- Two of these, left and right, carry a 150 mm instrument cylinder in the bore of a 30 mm thick clamp plate. They set its height and its angle.
- The cylinder's lower face is level with the plate's underside.
- From the cylinder's axis, the plate has an M6 screw through it 86 mm to the side. The cylinder's face has an M4 thread 69 mm to the side and 5 mm to the rear.
- Sensor holders fill the face out to a radius of 60 mm.
- The cylinder weighs 12 kg; doubled for knocks on deck, that puts 120 N down on each part. The mud may push up with 100 N on each.
- Seawater; 6 a year.

Both faces lie in one plane, so a flat plate can bridge them. It is laser-cut from 3 mm sheet of 316 and tumbled, with no bending.

The tab is 32 x 22 mm and reaches 12 mm under the cylinder's rim, to 63 mm from the axis, clear of the sensor holders. A 6.6 mm hole takes the plate's screw and a 4.5 mm hole the cylinder's. The load hangs 17 mm from the M6 screw. Across that hole 15.4 mm of width is left, so the stress is 120 × 17 / (15.4 × 3² / 6) = 88 MPa, less than half of what 316 stands.

The M4 hole is 5 mm off the tab's centre line. With both M4 screws behind the cylinder's axis, the cylinder fits one way round only. The tab is flat, so turning it over makes the other side's part. With both tabs turned over, the cylinder would go in back to front, so fit them with their M4 holes to the rear.

The model, in CadQuery:

```python
"""Support tab. Reaches under the cylinder's rim, sets its height and clocks it.

Drawn as the right-hand part. The origin is the middle of its underside, 79 mm to the right of the cylinder's axis; y points to the rear.
"""

import cadquery as cq

TAB_X, TAB_SIZE, TAB_R, TAB_T, TAB_HOLE = 86, (32, 22), 3, 3, 7
KEY_AT = (69, 5)  # the M4 screw that holds the cylinder down: how far to the side of the cylinder's axis, and how far behind it
CLEAR = {3: 3.4, 4: 4.5, 5: 5.5, 6: 6.6, 8: 9, 10: 11}
TAB_KEY = (KEY_AT[0] - TAB_X + TAB_HOLE, KEY_AT[1])

tab = (
    cq.Workplane("XY")
    .box(*TAB_SIZE, TAB_T, centered=(True, True, False))
    .edges("|Z")
    .fillet(TAB_R)
    .faces(">Z")
    .workplane(origin=(0, 0, 0))
    .pushPoints([(TAB_HOLE, 0)])
    .hole(CLEAR[6])
    .pushPoints([TAB_KEY])
    .hole(CLEAR[4])
)

result = tab
```
